Two box beams run lengthways under the deck of a 2 t transfer cart, and this part is one of their upright sides. Measure from the middle of the beam and from the deck's underside. The beam ends against two cross beams, 150 mm deep, whose facing sides lie 950 mm each way. Flange plates 84 mm wide, each with a 12 mm vent hole at midspan, join the two sides at top and bottom. Conduits of 32 mm outside diameter cross the beam at 380 mm each way, with their axes 60 mm down. On the outer sides, cross channels are welded on and a hatch edge lies on the top edge; on the inner sides, short ties join the two beams. Under proof load each box beam takes 10.1 kN m at midspan, and each side passes 5.5 kN of shear at its ends. It works indoors under a deck that may drip. We need 400 a year.

Bending sets the depth, and the cross beams offer 150 mm, so the web uses all of it. It is laser-cut from 8 mm S235 plate, which welds readily and needs no tooling. With 8 mm flanges the box has about 138 cm³ at their vent holes, so 10.1 kN m gives 73 MPa at the edges. Shear is only 5,500 / (150 x 8) = 4.6 MPa.

The plate is a plain rectangle, 1,900 x 150 mm, so either face can go outward. Its two conduit holes are 33 mm, 1 mm over the tube. Their centres sit 0.5 mm above the conduit's axis, so the tube lies on the bottom of the hole at its right height while it is welded. They are near mid-depth, where bending stress is low, and 380 mm from midspan.

CAD program (CadQuery, mm):

```python
"""Beam web. x runs along the beam from its middle; y points up, and y = 0 is mid-depth, 75 mm below the deck's underside."""

import cadquery as cq

HEIGHT = 450
DECK_T = 6
TOP = HEIGHT - DECK_T
BEAM_H = 150
BEAM_T = 8
AXLE_BEAM_W = 80
AXLE_BEAM_Y = 990
BEAM_Z = TOP - BEAM_H / 2
BEAM_END = AXLE_BEAM_Y - AXLE_BEAM_W / 2
CHANNEL_H = 120
CHANNEL_Z = TOP - CHANNEL_H / 2
CONDUIT_D = 32
TUBE_PLAY = 1
CROSS_CONDUIT_Y = 380
BOTH = (1, -1)

web = (
    cq.Workplane("XY")
    .rect(2 * BEAM_END, BEAM_H)
    .pushPoints([(i * CROSS_CONDUIT_Y, CHANNEL_Z - BEAM_Z + TUBE_PLAY / 2) for i in BOTH])
    .circle((CONDUIT_D + TUBE_PLAY) / 2)
    .extrude(BEAM_T)
)

result = web
```
